Each corner of a toy car's plastic deck needs a support in which a 2 mm steel axle can turn. Datum: on the deck's flat underside, midway between two screws; y points out of the car, z up.

1. The screws are 2 mm thread-forming with 3.8 mm heads, at x = ±2.5, y = 0. They come from below.
2. The axle runs along y at x = 0, z = -3.5. A gear mesh depends on it, so the centre of its bearing hole must keep within a 0.2 mm zone. It should turn freely, dry.
3. A 5 mm collar on the axle rubs against this part's outer face, which must lie at y = 3.5.
4. At one corner the tip of another 2 mm screw comes through the deck at x = -2.5, y = -3.75.
5. A knock pushes the axle inward with 15 N and up or down with 6 N.
6. The floor is at z = -18.5; keep 6 mm clear.
7. Use is dry, outdoors. We need 800,000 a year.

An L of 0.5 mm DC01 does the job: a foot under the deck and a leg with the bearing hole. At 800,000 a year it comes from a progressive die, and a flash of nickel suits dry use.

The bearing hole is 2.15 ± 0.05 mm, which gives the axle 0.1 to 0.2 mm of play without a bush. Its edge lies 1.4 mm below the end of the bend, so bending hardly pulls it oval. The screw holes are 2.1 mm, close enough to locate the axle.

The foot is 9.5 mm wide and stops 2.3 mm inside the screws, 0.45 mm short of the neighbouring screw tip. The leg narrows to a round end 9.7 mm down and has a second hole 3.2 mm below the first.

The worst knock gives (15 × 3.25 + 6 × 1.35) / 0.396 = 144 MPa beside the screw heads. DC01 can yield from 140 MPa, so a soft batch may take a slight set. Test it.

The part in build123d (millimetres):

```python
"""Axle bracket. Origin between the screws, on the face that lies against the plate; the leg hangs at +y."""

from math import acos, atan2, cos, degrees, hypot, radians, sin
from build123d import *

GRID = 5
BRACKET_T, BRACKET_BEND_R, BRACKET_CORNER_R = 0.5, 0.5, 0.5
BRACKET_W = 9.5
BRACKET_TOE, BRACKET_HEEL = 2.3, 3.5  # from the screws to the foot's free edge, and to the leg's outer face
BRACKET_DROP, BRACKET_TIP_R = 9.7, 3.2
BRACKET_SHOULDER = 1.5  # the leg keeps its full width this far down
AXLE_DROP = 3.5
SPARE_HOLE_DROP = 6.7
BEARING_HOLE_D = 2.15
SCREW_HOLE_D = 2.1  # close, as the screws locate the bracket, and with it the gear mesh


def polar(r, angle):
    return r * cos(radians(angle)), r * sin(radians(angle))


def leg_outline():
    """Half of the bracket's leg as (across, down): the shoulder, and where its slanted edge runs into the round tip."""
    across, down = BRACKET_W / 2, BRACKET_DROP - BRACKET_TIP_R - BRACKET_SHOULDER
    angle = degrees(atan2(down, across) - acos(BRACKET_TIP_R / hypot(across, down)))
    x, up = polar(BRACKET_TIP_R, angle)
    return (across, BRACKET_SHOULDER), (x, BRACKET_DROP - BRACKET_TIP_R - up)


(shoulder_x, shoulder), (tip_x, tip) = leg_outline()
inside = BRACKET_HEEL - BRACKET_T
with BuildPart() as bracket:
    with BuildSketch(Plane.YZ) as section:
        Polygon((-BRACKET_TOE, 0), (-BRACKET_TOE, -BRACKET_T), (inside, -BRACKET_T), (inside, -BRACKET_DROP), (BRACKET_HEEL, -BRACKET_DROP), (BRACKET_HEEL, 0), align=None)
        fillet(section.vertices().sort_by_distance((inside, -BRACKET_T, 0))[0], BRACKET_BEND_R)
        fillet(section.vertices().sort_by_distance((BRACKET_HEEL, 0, 0))[0], BRACKET_BEND_R + BRACKET_T)
    extrude(amount=BRACKET_W / 2, both=True)
    fillet(bracket.edges().filter_by(Axis.Z).group_by(Axis.Y)[0], BRACKET_CORNER_R)
    with BuildSketch(Plane.XZ):
        with BuildLine():
            Polyline((tip_x, -tip), (shoulder_x, -shoulder), (shoulder_x, 0), (-shoulder_x, 0), (-shoulder_x, -shoulder), (-tip_x, -tip))
            ThreePointArc((-tip_x, -tip), (0, -BRACKET_DROP), (tip_x, -tip))
        make_face()
        with Locations((0, -AXLE_DROP), (0, -SPARE_HOLE_DROP)):
            Circle(BEARING_HOLE_D / 2, mode=Mode.SUBTRACT)
    extrude(amount=BRACKET_W, both=True, mode=Mode.INTERSECT)
    with GridLocations(GRID, 0, 2, 1):
        Hole(SCREW_HOLE_D / 2, 2 * BRACKET_T)

result = bracket.part
```
